- Crosses a cable bay behind three single-core cables and holds their clamps.
- Datum: the bay's middle, the cables' line and the top of two supporting ledges.
- Ledges: 5 mm holes 141 mm either side of the middle, 46 mm behind the cables' line, for 4.8 mm blind rivets set from above.
- Clamps: 76 mm wide and 30 mm high. Their backs are 30 mm behind the cables' line, their centres 24 mm above the ledges. Each has two M6 bolts, 28 mm either side of its cable, with nuts behind.
- Cables are 95 mm apart. Depending on the bay, the set stands 7 mm left of the middle, on it, or 7 mm right. One rail must suit all three.
- Room: 318 mm between the side walls' seats.
- Short circuit, 63 kA peak: 0.173 × 63² / 0.095 = 7.2 kN/m between cables. Over the 0.235 m that a clamp holds, 1.7 kN.
- 1,800 a year, indoors.

Three bays with three cable positions would need three rails if the holes were round. Each bolt instead has a 6.6 mm slot that allows 7 mm either way, so one rail fits every bay.

At 1,800 a year I cut it by laser from 2 mm galvanised sheet and bend it twice. The front is 48 mm high, with the slots at mid-height behind the clamps. A 30 mm foot stands on the ledges, and a 16 mm flange stiffens the top. Both turn backward, clear of the clamps.

Over the rail's whole length, the top flange would reach back as far as the rivet holes' centres, 44 mm over the foot, and bar the tool from above. So it ends 125 mm either side of the middle, which leaves the tool 16 mm beside each rivet's centre; the front leaves it 14 mm. Past the flange's ends the front is 43 mm high, still 4 mm above the clamps.

In a short circuit the forces between the three cables balance within the rail, so the two ledge fixings see little of them. But they act 37 mm in front of its section's centre and bend it: 1,700 × 37 / 520 mm³ = 121 MPa at a slot, and at most 1,700 × 38 / 480 mm³ = 135 MPa at the outermost ones, which run out past the top flange. Both are to be tested.

The rail stays behind all the cables, so its steel closes no ring round a single phase.

CAD program (OpenSCAD, mm):

```openscad
// Cleat rail. The origin is at the bay's middle, on the rail's front face (30 mm behind the cables' line)
// and on top of the ledges; y runs backward, z up.

$fn = 96;

SHEET = 2;  // bent to an inside radius of one thickness
BAY_PITCH = 328;  // of the sets of three cables
CELL_PITCH = 335;  // of the cable compartments
RIVET_HOLE = 5;
CLEAR_6 = 6.6;  // clearance hole for M6
CELL_W = 330;
DIMPLE_H = 4;
CABLE_Y = 355;
DECK_X = 141;  // holes in the ledges
DECK_Y = [250, 401];
CLEAT = [76, 60, 30];
CLEAT_SCREWS = 56;
PHASE_U = [-95, 0, 95];

CELL_INNER = CELL_W / 2 - SHEET - DIMPLE_H;  // from a compartment's middle to the side walls' seats
CLEAT_Y = CABLE_Y + CLEAT[1] / 2;
CLEAT_UP = 24;

half = CELL_INNER - 4;
shift = CELL_PITCH - BAY_PITCH;
screws = [for (u = PHASE_U, hand = [-1, 1]) u + hand * CLEAT_SCREWS / 2];

top_flange = 16;
top_end = DECK_X - 16;  // from the middle; leaves the rivet tool 16 mm beside each hole's centre
bottom_flange = 30;
bend = 2 * SHEET;  // outside radius
eps = 0.01;

module slot(start, end, wide) {
    hull()
        for (p = [start, end])
            translate(p) circle(d = wide);
}

// What the bends wrap around, running on past the flanges' ends.
module core() {
    translate([bend, bend])
        square([bottom_flange, 2 * CLEAT_UP - 2 * bend]);
}

// The section of the bent sheet, in y and z.
module folded() {
    intersection() {
        difference() {
            offset(r = bend) core();
            offset(r = bend - SHEET) core();
        }
        union() {
            square([top_flange, 2 * CLEAT_UP]);
            square([bottom_flange, CLEAT_UP]);
        }
    }
}

difference() {
    rotate([90, 0, 90])
        linear_extrude(2 * half, center = true)
            folded();

    // Screw slots through the web
    translate([0, SHEET + eps, 0])
        rotate([90, 0, 0])
            linear_extrude(SHEET + 2 * eps)
                for (x = screws)
                    slot([x - shift, CLEAT_UP], [x + shift, CLEAT_UP], CLEAR_6);

    // Rivet holes through the bottom flange
    for (x = [-DECK_X, DECK_X])
        translate([x, DECK_Y[1] - CLEAT_Y, -eps])
            cylinder(d = RIVET_HOLE, h = SHEET + 2 * eps);

    // Corners past the top flange's ends, cut to 1 mm below its bend
    for (side = [0, 1])
        mirror([side, 0, 0])
            translate([top_end, -eps, 2 * CLEAT_UP - bend - 1])
                cube([half, top_flange + 2 * eps, bend + 1 + eps]);
}
```
